This is the left landing flap of a 6 kg survey drone. It fills a cut-out in the wing's trailing edge and swings from level to 30 degrees down. The datum is the inner end of the hinge axis: x outwards along it, y aft, z up.

The cut-out runs from x = −1.2 to 232.3, and the wing's rear face is at y = −0.6. At the axis the wing is 15 mm thick, half of it above. Its trailing edge is 46 mm aft, 6.6 mm lower and 2.4 mm thick, and the flap continues that section.

Hinge points sit at x = 20, 103 and 186. Each has a knuckle 4.6 mm wide and 3.2 mm across, and a 2.5 mm shank that reaches 15 mm aft. At x = 209 a control horn needs a flat seat for its foot, 20 mm wide, from y = 5 to 19 and 2.5 mm below the axis. Its rod can push with 22 N, 16 mm below the axis. Yearly need: 2,000.

At 46 mm of chord there is little to gain from hollowing the flap: solid in 150 kg/m³ EPO bead foam it weighs about 13 g. It is steam-moulded in a two-part tool that opens up and down. The three hinge holes lie across its draw and are drilled afterwards.

The travel shapes the front. The face starts 0.6 mm behind the axis and slopes back at 33 degrees below, for 30 degrees of travel and 3 to spare. Above, where the flap never rises past level, 3 degrees are enough.

Each knuckle gets a notch 5.4 mm wide. Behind it a 2.5 mm hole runs to 16 mm from the axis, tilted 7 degrees down so that it stays near the middle of the drooping section. The horn's pocket is 20.6 mm wide and opens downwards with 4 degrees of draft. Its flat floor takes the foot's whole face, which spreads the rod's push over the foam.

The part in FreeCAD (millimetres):

```python
"""Left flap, built in its place in the aircraft: x outwards from the middle, y aft from the leading edge at the wing's root, z up from the belly skid's sole.
The brief's datum lies at (183, 202, 157.4), and its x axis slopes 1.4 degrees down towards the wing tip."""

import math
import FreeCAD as App
import Part
from FreeCAD import Vector

JOINT_X = 116
RIB_W = 10
ROOT_X = JOINT_X + RIB_W
TRAILING_EDGE = 2.4
ROOT = (ROOT_X, 0, 155, ROOT_X, 248, 152, 34, 10, TRAILING_EDGE)
WING = [ROOT, *[(*row, TRAILING_EDGE) for row in (
    (400, 1, 149, 400, 248, 146, 33, 10), (556, 2, 140, 556, 247, 138, 31, 9), (820, 5, 124, 820, 234, 124, 27, 8),
    (850, 9, 123, 850, 233, 124, 27, 8), (880, 19, 125, 880, 232, 126, 25, 8), (950, 50, 131, 950, 233, 133, 21, 7),
    (1010, 78, 136, 1006, 234, 139, 18, 6), (1045, 94, 139, 1036, 234, 142, 15, 5), (1064, 105, 140, 1051, 235, 143, 13, 4),
    (1074, 113, 141, 1058, 235, 144, 10, 3.5), (1079, 122, 142, 1061, 235, 144, 7, 3), (1080, 131, 143, 1062, 235, 144, 4, 2))]]
WING_STATIONS = [ROOT_X, *range(170, 800, 48), 820, 850, 880, 915, 950, 982, 1010, 1030, 1045, 1056, 1064, 1074, 1079, 1080]
FLAP = dict(line=((183, 202), (414, 203)), rod=209, servo_tilt=1, hinge_tilt=-7, hinges=(20, 103, 186), range=(-30, 0))
HINGE_GAP = 0.6
BEVEL_SPARE = 3
HINGE_D = 2.5
HINGE_L = 15
NOTCH_W = 5.4
NOTCH_L = 2.4
HORN_SEAT, HORN_Y, HORN_L, HORN_W = -2.5, 12, 14, 20
X, Y, Z = Vector(1, 0, 0), Vector(0, 1, 0), Vector(0, 0, 1)


def between(rows, at):
    """The row at a place between two rows."""
    a, b = next(((a, b) for a, b in zip(rows, rows[1:]) if at <= b[0]), rows[-2:])
    return tuple(p + (q - p) * (at - a[0]) / (b[0] - a[0]) for p, q in zip(a, b))


def foil_point(row, s):
    """A point of a wing section: s runs from -1 (trailing edge, below) over 0 (nose) to 1 (trailing edge, above)."""
    nose, tail, (thick, camber, edge), u = Vector(*row[:3]), Vector(*row[3:6]), row[6:], s * s
    half = 5 * thick * (0.2969 * abs(s) - 0.126 * u - 0.3516 * u ** 2 + 0.2843 * u ** 3 - 0.1036 * u ** 4) + edge / 2 * u ** 2
    return nose + (tail - nose) * u + Z * (4 * camber * u * (1 - u) + math.copysign(half, s))


def foil(row):
    """A wing section's outline."""
    points = [foil_point(row, k / 10) for k in range(-10, 11)]
    curve = Part.BSplineCurve()
    curve.interpolate(Points=points, Parameters=[float(i) for i in range(len(points))])
    return Part.Wire([curve.toShape(), Part.LineSegment(points[-1], points[0]).toShape()])


def mid_line(rows, x, y):
    """The point half way between a panel's two skins."""
    row = between(rows, x)
    s = math.sqrt((y - row[1]) / (row[4] - row[1]))
    return (foil_point(row, s) + foil_point(row, -s)) * 0.5


def polygon(points):
    return Part.makePolygon(points + points[:1])


def block(x0, x1, y0, y1, z0, z1):
    return Part.makeBox(x1 - x0, y1 - y0, z1 - z0, Vector(x0, y0, z0))


def pad(x, y, width, length, z0, z1, draft=0.0):
    """A block that has its size at z0 and widens by the draft towards z1."""
    grow = abs(z1 - z0) * math.tan(math.radians(draft))
    sections = []
    for z, more in ((z0, 0), (z1, grow)):
        w, l = width / 2 + more, length / 2 + more
        sections.append(polygon([Vector(x - w, y - l, z), Vector(x + w, y - l, z), Vector(x + w, y + l, z), Vector(x - w, y + l, z)]))
    return Part.makeLoft(sections, True, True)


def peg(a, b, d):
    """A round bar from a to b."""
    return Part.makeCylinder(d / 2, (b - a).Length, a, b - a)


def moved(shape, frame):
    return shape.transformed(frame.toMatrix())


def hinge_line():
    """The level frame at the inner end of the hinge, in the wing's coordinates, and the hinge's length."""
    a, b = (mid_line(WING, *end) for end in FLAP["line"])
    x_dir = b - a
    z_dir = x_dir.cross(Y)
    return App.Placement(a, App.Rotation(x_dir, z_dir.cross(x_dir), z_dir, "XZY")), x_dir.Length


def link_frame(frame):
    """On the hinge axis in the pushrod's plane: y aft, z up."""
    return frame * App.Placement(Vector(FLAP["rod"], 0, 0), App.Rotation(X, FLAP["servo_tilt"]))


def hinge_frames(frame):
    return [frame * App.Placement(Vector(x, 0, 0), App.Rotation(X, FLAP["hinge_tilt"])) for x in FLAP["hinges"]]


def hinge_holes(frame):
    """The holes for the hinge points."""
    return [peg(f.multVec(Vector(0, 1.5, 0)), f.multVec(Vector(0, HINGE_L + 1, 0)), HINGE_D) for f in hinge_frames(frame)]


def knuckle_notches(frame):
    return [moved(block(x - NOTCH_W / 2, x + NOTCH_W / 2, -NOTCH_L, NOTCH_L, -20, 20), frame) for x in FLAP["hinges"]]


def wing_loft():
    # solid, not ruled, not closed, up to degree 8
    return Part.makeLoft([foil(between(WING, x)) for x in WING_STATIONS], True, False, False, 8)


def back(angle):
    return HINGE_GAP + 20 * math.tan(math.radians(abs(angle) + BEVEL_SPARE))


def surface_skin(frame, length):
    """A left control surface: the panel's trailing part, bevelled for its travel."""
    down, up = FLAP["range"]
    side = [(HINGE_GAP, 0.8), (back(up), 20.8), (70, 20.8), (70, -20.8), (back(down), -20.8), (HINGE_GAP, -0.8)]
    wedge = Part.Face(polygon([Vector(0, y, z) for y, z in side])).extrude(X * length)
    return moved(wedge, frame).common(wing_loft()).cut(knuckle_notches(frame))


def horn_pocket(frame):
    return moved(pad(0, HORN_Y - 4, HORN_W + 0.6, HORN_L + 8.6, HORN_SEAT, HORN_SEAT - 12, 4), link_frame(frame))


def surface():
    frame, length = hinge_line()
    return surface_skin(frame, length).cut([horn_pocket(frame), *hinge_holes(frame)])


result = surface()
Part.show(result)
```
